In a powered hand, a pinion shaft needs its upper bearing held under a 3 mm side plate. Positions are in mm from the shaft's axis, x forward and y toward the back of the hand; depths are from the plate's underside.

- Bearing: 4 x 9 x 4 mm, inner ring 5.6 mm across, its lower face 6 mm down. It is put in from below and carries up to 250 N radially.
- The plate has a blind 3 mm dowel hole, 2 mm deep, at (0.8, 9.4), and clearance holes for M1.6 screws at (2.6, 18.9) and (4.7, 14.4).
- A Hall sensor, 3 x 4.1 x 1.5 mm, sits at (8.5, 14.9) with its free face 7 mm down. Its flat lead leaves toward -x.
- Keep clear of a 23.8 mm drive housing at (-17.2, 5.4), and of fingers that swing beyond x = 12 and within 8 mm of (16.3, 21.9).

Bearing, dowel and sensor all have to sit true to one another, so they are cut in one set-up from 7075; then the block is turned over and faced to 6 mm.

The bearing's pocket is 9 mm wide and 4 mm deep and opens downward, with a small lead-in. Above it a relief, 7 mm wide and 0.7 mm deep, keeps the turning inner ring off the floor and still leaves 1.3 mm of metal. The wall round the pocket is 1.2 mm thick, enough for 250 N spread over a 9 mm ring.

One dowel hole goes right through, 9.4 mm from the shaft, and so do the two M1.6 threads. The sensor lies in a groove 4.2 mm wide and 0.5 mm deep, which puts its free face 7 mm down. The groove runs across the whole block, so the lead lies in it too. The outline follows these features and stays behind the fingers.

CAD program (CadQuery, mm):

```python
"""Bearing block.

x and y are measured from the hand's own origin: the shaft's axis is at PINION, about (56.2, -5.4).
z = 0 is the block's lower face, where the bearing goes in; the plate's underside is at z = 6.
"""

import math
import cadquery as cq

DRIVE = (39, 0)
KNUCKLE = (72.5, 16.5)
PRESS = 0.02                     # a ground pin is this much over its reamed hole
SIDE_Z = 32
BLOCK_Z, BLOCK_SCREWS = 26, [(58.8, 13.5), (60.9, 9)]
BLOCK_DOWEL = (57, 4)
DOWEL_D = 3
SENSOR_AT, SENSOR_ANGLE, SENSOR, SENSOR_SUNK = 10.5, 222, (3, 4.1, 1.5), 0.5     # Hall sensor under the block
LOCK_GEAR, WHEEL_GEAR = (0.4, 18, 0, 0.03), (0.4, 72, 0, 0.03)
PINION_GEAR, SECTOR_GEAR = (0.7, 12, 0.4, 0.03), (0.7, 66, -0.4, 0.03)
B684 = (4, 9, 4, 5.6, 0, 0)


def polar(radius, angle, centre=(0, 0)):
    return centre[0] + radius * math.cos(math.radians(angle)), centre[1] + radius * math.sin(math.radians(angle))


def bearing_to(a, b):
    return math.degrees(math.atan2(b[1] - a[1], b[0] - a[0]))


def meeting(a, from_a, b, from_b, side):
    """The point at these distances from a and b, to the left (1) or right (-1) of the way from a to b."""
    span = math.dist(a, b)
    return polar(from_a, bearing_to(a, b) + side * math.degrees(math.acos((from_a**2 + span**2 - from_b**2) / (2 * from_a * span))), a)


def centres(a, b):
    return a[0] * (a[1] + b[1]) / 2


PINION = meeting(DRIVE, centres(LOCK_GEAR, WHEEL_GEAR), KNUCKLE, centres(PINION_GEAR, SECTOR_GEAR), -1)
SENSOR_SPOT = polar(SENSOR_AT, SENSOR_ANGLE, KNUCKLE)


def tangent_point(centre, radius, point, side):
    """Where the line from the point touches the circle, to the left (1) or right (-1) as seen from the centre."""
    return meeting(centre, radius, point, math.sqrt(math.dist(centre, point)**2 - radius**2), side)


BLOCK_T, BLOCK_RELIEF, BLOCK_RELIEF_DEPTH = SIDE_Z - BLOCK_Z, 7, 0.7
BLOCK_END = 5.7                  # radius of the round end about the shaft
BLOCK_CORNERS = [(62.3, 3, 6.5), (67.2, 9.2, 1), (62.3, 16.5, 2), (55.5, 16.5, 2), (53, 3, 10)]     # x, y, radius

corners = [(x, y) for x, y, _ in BLOCK_CORNERS]
right = tangent_point(PINION, BLOCK_END, corners[0], -1)
left = tangent_point(PINION, BLOCK_END, corners[-1], 1)

piece = (
    cq.Workplane("XY")
    .polyline([right, *corners, left])
    .threePointArc(polar(BLOCK_END, 270, PINION), right)
    .close()
    .extrude(BLOCK_T)
)
for x, y, radius in BLOCK_CORNERS:
    piece = piece.edges("|Z").edges(cq.selectors.NearestToPointSelector((x, y, BLOCK_T / 2))).fillet(radius)

bearing_seat = (
    cq.Workplane("XZ")
    .polyline([
        (0, 0),
        (B684[1] / 2 + 0.2, 0),
        (B684[1] / 2, 0.2),
        (B684[1] / 2, B684[2]),
        (BLOCK_RELIEF / 2, B684[2]),
        (BLOCK_RELIEF / 2, B684[2] + BLOCK_RELIEF_DEPTH),
        (0, B684[2] + BLOCK_RELIEF_DEPTH),
    ])
    .close()
    .revolve(360, (0, 0), (0, 1))
    .translate((*PINION, 0))
)
piece = piece.cut(bearing_seat)

# groove for the sensor and its lead
groove = (
    cq.Workplane("XY")
    .box(30, SENSOR[1] + 0.1, SENSOR_SUNK, centered=(True, True, False))
    .translate((*SENSOR_SPOT, 0))
)
piece = piece.cut(groove)

for d, spots in ((DOWEL_D - PRESS, [BLOCK_DOWEL]), (1.6, BLOCK_SCREWS)):
    piece = piece.cut(cq.Workplane("XY").pushPoints(spots).circle(d / 2).extrude(BLOCK_T))

result = piece
```
